This arm carries one motor of a racing quadcopter. Measure from the frame's centre, along the arm.

The root is clamped between two flat plates, 6 mm apart, that end at 46.2 mm. M3 screws pass through at 21.57 and 41 mm. To change the arm, the owner removes the outer screw but only slackens the inner one, which also holds circuit boards. Neighbouring roots lie at 90 degrees on both sides and should share a blow on the tip.

The motor's axis is at 150.5 mm. It sits on top and fixes from below with M3 screws on a 16 to 19 mm circle, threads 3 mm deep; its shaft end, 6 mm across, projects below its base. Its wires run along the arm.

Thrust is 15 N upward, with at most 1 mm of rise. A 100 N knock must leave no set, and more should bend the arm, not splinter it. Sideways play at the motor: 0.4 mm at most. Keep it light. Quantity: 4,000 a year, used outdoors.

Bending without splintering points to metal, and the knock to a strong one: 7075-T6, routed from 6 mm plate and anodised.

A solid 12 x 6 mm bar would be stiff but heavy, so I pocket the underside. The shank's channel widens from 4.6 to 9 mm as the moment falls towards the motor. The highest stress is in the pocket between the screws: 7.6 N m on 26 mm³, or 293 MPa of about 500. I estimate 0.8 mm of rise at full thrust, to be tested.

The inner end is a fork, so the arm slides off a slackened screw. Fork and outer hole are both 3.00 mm wide, at most 0.01 mm over after anodising. Standard M3 threads measure 2.87 to 2.98 mm, so a width of 3.05 mm would allow 0.43 to 1.1 mm at the motor either way and miss the 0.4 mm limit. Even at 3.00 mm the thinnest threads would allow 0.86 mm, so I ask the screws' designer to have both screws picked at 2.95 to 2.98 mm across the thread. At most 0.06 mm of clearance then remains on each, which leaves 0.03 + 0.06 x 109.5 / 19.43 = 0.37 mm either way, still to be tested. The fork ends 0.2 mm further out than the screw's own place asks, since so close a fit would otherwise leave as little as 0.02 mm for errors in the distance between the screws. The root's end is mitred to 90 degrees, to bear on its neighbours.

Under the motor the floor is 1.5 mm, so M3 x 4 screws enter it by 2.5 mm. Slots cover the range of circles, and a 6.8 mm hole clears the shaft. Chamfers of 1 mm protect the wires.

The part in CadQuery (millimetres):

```python
"""Rear arm."""

import math
import cadquery as cq

ARM_T = 6
INSIDE_R = 1  # corners where the fork's mouth opens into its window
LEAD_IN = 0.3  # chamfer at both mouths of the outer screw's hole
STACK_PITCH = 30.5  # standard flight controller pattern, 30.5 x 30.5, M3
STACK_SCREW_R = STACK_PITCH / math.sqrt(2)
ARM_SCREW_R = 41
REAR_REACH = 109.5  # from the arm screw to the motor axis
ARM_W = 12
ARM_CHAMFER = 1  # round both faces
BEND_R = 20  # of the channel's edges where they reach full width
MITRE_PLAY, MITRE_R, ROOT_NOSE_X = 0.1, 1.5, 3  # a blow on a tip is passed to the neighbouring roots
ROOT_FIT_D = 3.00  # at most 0.01 over after anodising; a reamed hole on the arm screw and a fork on the stack screw clock each arm within 0.18 degrees, on screws picked at 2.95 to 2.98
FORK_END_X = STACK_SCREW_R + 0.2  # centre of the fork's round end, set back for errors in the distance between the screws
FORK_MOUTH_W, FORK_FUNNEL_X, FORK_THROAT_X = 4, 16, 19  # the fork narrows onto its screw
PAD_CORNERS = [(-17.5, ARM_W / 2, 15), (-11.3, 12.7, 2), (0, 11, 55), (9.2, 12.1, 3)]
PAD_TIP = (25, 0, 6)
MOTOR_CIRCLES = (16, 19)  # standard M3 motor patterns: opposite holes 16 to 19 apart
MOTOR_SLOT_R, MOTOR_SLOT_ANGLE, MOTOR_SLOT_W = sum(MOTOR_CIRCLES) / 4, 45, 3.1
MOTOR_SLOT_L = (MOTOR_CIRCLES[1] - MOTOR_CIRCLES[0]) / 2 + MOTOR_SLOT_W
MOTOR_RELIEF_D = 6.8
TIP_WINDOW_AT, TIP_WINDOW_R, TIP_WINDOW_FLAT = 12.3, 4, 11.3
ARM_INSIDE_R = 1.4
RIM, POCKET_R = 1.5, 2.2
SHANK_FLOOR, PAD_FLOOR = 1, 1.5  # the motors take M3 x 4 screws, whose heads lie sheltered in the pocket
ROOT_POCKET_X, ROOT_POCKET_L, ROOT_POCKET_W = 31, 12.5, 8  # between the two screws
CHANNEL_START, CHANNEL_START_W, CHANNEL_WIDE_AT, CHANNEL_END = -83, 4.6, -45, -26  # from the motor axis
PAD_POCKET_CORNERS = [(CHANNEL_END + RIM, ARM_W / 2 - RIM, POCKET_R), (-16.8, ARM_W / 2 - RIM, 12), (-10.7, 11.1, POCKET_R), (0, 9.5, 50), (10.2, 10.6, POCKET_R)]
COLLAR_D = 8.8  # round the motor shaft's relief
HUB_WEB = 4
HUB_WINDOW_W = 7
ROOT_HOLE = (ARM_SCREW_R, 0, 0)
SEAT = (ARM_SCREW_R + REAR_REACH, 0, 0)  # the motor axis


def mirrored(corners):
    return [(x, -y, radius) for x, y, radius in reversed(corners)]


def rounded_outline(corners):
    """A polygon through corners (x, y, radius) given clockwise, each filleted."""
    points = [(x, y) for x, y, _ in reversed(corners)]
    outline = cq.Sketch().polygon([*points, points[0]])
    for x, y, radius in corners:
        if radius:
            outline = outline.reset().vertices(cq.selectors.NearestToPointSelector((x, y, 0))).fillet(radius)
    return outline.reset()


def symmetric_outline(side):
    return rounded_outline(side + mirrored(side))


def arm_outline():
    """An arm with its root along +x from the frame's centre."""
    half = ARM_W / 2
    point = MITRE_PLAY / math.sqrt(2)
    mitre = [(ROOT_NOSE_X, ROOT_NOSE_X - point, MITRE_R), (point + half, half, MITRE_R)]
    pad = [(SEAT[0] + x, y, radius) for x, y, radius in [*PAD_CORNERS, PAD_TIP, *mirrored(PAD_CORNERS)]]
    return rounded_outline([*mitre, *pad, *mirrored(mitre)])


def root_fork():
    """The root's window, open to the centre and running out in the slot that slides onto the stack screw"""
    point, mouth, half, slot = HUB_WEB / math.sqrt(2), FORK_MOUTH_W / 2, HUB_WINDOW_W / 2, ROOT_FIT_D / 2
    window = symmetric_outline([(0, mouth, ARM_INSIDE_R), (point + mouth, mouth, INSIDE_R), (point + half, half, ARM_INSIDE_R),
                                (FORK_FUNNEL_X, half, ARM_INSIDE_R), (FORK_THROAT_X, slot, ARM_INSIDE_R), (FORK_END_X, slot, 0)])
    round_end = (
        cq.Workplane("XY")
        .moveTo(FORK_END_X, -slot)
        .threePointArc((FORK_END_X + slot, 0), (FORK_END_X, slot))
        .close()
        .extrude(ARM_T)
    )
    return cq.Workplane("XY").placeSketch(window).extrude(ARM_T).union(round_end)


def root_pocket():
    return (
        cq.Workplane("XY")
        .center(ROOT_POCKET_X, 0)
        .rect(ROOT_POCKET_L, ROOT_POCKET_W)
        .extrude(ARM_T - SHANK_FLOOR)
        .edges("|Z")
        .fillet(POCKET_R)
    )


def shank_channel():
    """Drawn about the motor axis."""
    half = ARM_W / 2 - RIM
    outline = symmetric_outline([(CHANNEL_START, CHANNEL_START_W / 2, POCKET_R), (CHANNEL_WIDE_AT, half, BEND_R), (CHANNEL_END, half, POCKET_R)])
    return cq.Workplane("XY").placeSketch(outline).extrude(ARM_T - SHANK_FLOOR)


def pad_pocket():
    """Drawn about the motor axis."""
    depth = ARM_T - PAD_FLOOR
    collar = cq.Workplane("XY").circle(COLLAR_D / 2).extrude(depth)
    return cq.Workplane("XY").placeSketch(symmetric_outline(PAD_POCKET_CORNERS)).extrude(depth).cut(collar)


def tip_window():
    """Drawn about the motor axis."""
    half = math.sqrt(TIP_WINDOW_R**2 - (TIP_WINDOW_AT - TIP_WINDOW_FLAT) ** 2)
    return (
        cq.Workplane("XY")
        .moveTo(TIP_WINDOW_FLAT, -half)
        .threePointArc((TIP_WINDOW_AT + TIP_WINDOW_R, 0), (TIP_WINDOW_FLAT, half))
        .close()
        .extrude(ARM_T)
        .edges("|Z")
        .fillet(ARM_INSIDE_R)
    )


motor_relief = cq.Workplane("XY").circle(MOTOR_RELIEF_D / 2).extrude(ARM_T)
motor_slots = (
    cq.Workplane("XY")
    .polarArray(MOTOR_SLOT_R, MOTOR_SLOT_ANGLE, 360, 4)
    .slot2D(MOTOR_SLOT_L, MOTOR_SLOT_W)
    .extrude(ARM_T)
)

arm = (
    cq.Workplane("XY")
    .placeSketch(arm_outline())
    .extrude(ARM_T)
    .faces("<Z or >Z")
    .edges()
    .chamfer(ARM_CHAMFER)
)
for face in (">Z", "<Z"):
    arm = arm.faces(face).workplane(origin=ROOT_HOLE).cskHole(ROOT_FIT_D, ROOT_FIT_D + 2 * LEAD_IN, 90)

result = (
    arm.cut(motor_relief.translate(SEAT))
    .cut(motor_slots.translate(SEAT))
    .cut(tip_window().translate(SEAT))
    .cut(root_fork())
    .cut(root_pocket())
    .cut(shank_channel().translate(SEAT))
    .cut(pad_pocket().translate(SEAT))
)
```
